Two limit switches watch a flag at the side of a cylinder, and this part carries them. Coordinates are (x, h): x rearward from the cylinder's mounting face, h above its axis.

- It fixes to the flange's side face, 55 mm from the axis and x = 0 to 24, by two M5 screws at (12, −29) and (12, −9).
- Behind the flange, other parts come out to 54 mm from the axis, but only to 52.5 mm behind the crowns of the switches' bolts.
- Each switch sits on the outer side and has two M4 bolts, put through from behind, with 4 mm square necks and small domed heads, 8.4 mm across and 2 mm high, at h = 10.3 and 35.7. One pair is at x = 29.8, the other at x = 136.2.
- Each switch must adjust along x, 1 mm outward and 10 mm inward, with only the outer nuts in reach.
- The flag sticks through, sweeping x = 75.5 to 90.5 and h = −9 to 17.
- Switch forces act along x.
- Coolant mist; 3,000 a year.

Everything sits on one plane just outside the cylinder, so a flat sheet is enough. The switches push along x, parallel to the sheet and close beside it, where 3 mm of S355 is stiff even though it overhangs the flange by 125 mm. It is laser cut, deburred and powder coated.

Each bolt has its own slot, 24 × 4.5 mm. The 4 mm square neck can't turn in it, so the fitter loosens the outer nut and slides the switch with nothing held behind. The heads must be the small ones: behind the sheet they clear the cylinder by 0.5 mm and, with the front switch 1 mm outward, the flange by 0.6 mm.

The flag's window is 24 × 32 mm with 3 mm corners. It leaves 3.5 mm in front of the flag's sweep, 5.5 mm behind and 2 mm above. Two 5.3 mm holes take the flange screws. There is also a 7 mm hole near the upper edge.

CAD program (build123d, mm):

```python
"""Switch plate."""

from build123d import *

PLATE_SCREWS = [(12, -29), (12, -9)]
M5_HOLE = 5.3
M4_HOLE = 4.5
PLATE_T, PLATE_R = 3, 3
PLATE_OUTLINE = [(2, -37), (24, -37), (44, -19), (149, -19), (149, 47), (24, 47), (2, 30)]
PLATE_WINDOW, PLATE_WINDOW_SIZE = (84, 3), (24, 32)
PLATE_HOLE, PLATE_HOLE_D, SLOTS_AT, SLOT_L = (105, 40), 7, (37, 133), 24
SWITCH_UP = 12.5
SWITCH_OFF = 10.5
SWITCH_PITCH = 25.4
SWITCH_ROWS = [SWITCH_UP + SWITCH_OFF + s * SWITCH_PITCH / 2 for s in (1, -1)]

with BuildPart() as plate:
    with BuildSketch() as flat:
        Polygon(*PLATE_OUTLINE, align=None)
        fillet(flat.vertices(), PLATE_R)
        with Locations(PLATE_WINDOW):
            RectangleRounded(*PLATE_WINDOW_SIZE, PLATE_R, mode=Mode.SUBTRACT)
        with Locations(PLATE_HOLE):
            Circle(PLATE_HOLE_D / 2, mode=Mode.SUBTRACT)
        with Locations(*[(x, up) for x in SLOTS_AT for up in SWITCH_ROWS]):
            SlotOverall(SLOT_L, M4_HOLE, mode=Mode.SUBTRACT)
        with Locations(*PLATE_SCREWS):
            Circle(M5_HOLE / 2, mode=Mode.SUBTRACT)
    extrude(amount=PLATE_T)

result = plate.part
```
